Your part covers the open blades of a small suction impeller, so that air can't spill over their tops. All heights are from the blade tops, upward.

The ABS impeller has a radius of 30 mm and seven blades, whose inner ends lie 14.46 mm from the axis at the tops. The part is joined to the blade tops for good. Above it is a fixed cover from 2.2 to 4.2 mm height, with an inlet hole 29.6 mm in diameter through which the air comes down. Little air should leak back between this hole and your part, but they must never touch. It spins at 13,000 rpm, so it has to run true. We need 50,000 a year.

Since the blades are ABS, the ring is too: the two can be welded ultrasonically. The joint is drawn as welded: each blade top needs a ridge about 0.3 mm high, which melts. It is injection moulded and fully round, so it adds no imbalance if it is welded on centre.

The flat part reaches the impeller's full 30 mm radius and is 1.2 mm thick, 1 mm below the cover. Its rim runs at 41 m/s, and ρv² is under 2 MPa, little for ABS.

Round a 26 mm eye a collar rises to 3.5 mm, into the cover's hole. Its outside radius of 14.2 mm leaves a 0.6 mm running gap, which limits the leak back to the inlet. The same collar reaches 0.8 mm down between the blades' inner ends to centre the ring for welding, but as drawn it is too loose there: it leaves 0.26 mm all round, and welded that far off centre the 3.2 g ring pulls at the shaft with 1.5 N at full speed. Before it is made, the collar's outside radius below the blade tops must grow from 14.2 to 14.4 mm, which leaves 0.06 mm.

CAD program (FreeCAD, mm):

```python
"""Impeller shroud."""

import FreeCAD as App
import Part
from FreeCAD import Vector

IMPELLER_R = 30
EYE_R = 13
IMPELLER_T = 1.2


def turned(profile):
    """Revolves (radius, z) points about an upright axis."""
    points = [Vector(r, 0, z) for r, z in profile]
    section = Part.Face(Part.makePolygon(points + points[:1]))
    return section.revolve(Vector(0, 0, 0), Vector(0, 0, 1), 360)


t = IMPELLER_T
shroud = turned([(EYE_R, -0.8), (EYE_R + t, -0.8), (EYE_R + t, 0), (IMPELLER_R, 0), (IMPELLER_R, t), (EYE_R + t, t), (EYE_R + t - 0.05, 3.5), (EYE_R + 0.1, 3.5)])

result = shroud
Part.show(result)
```
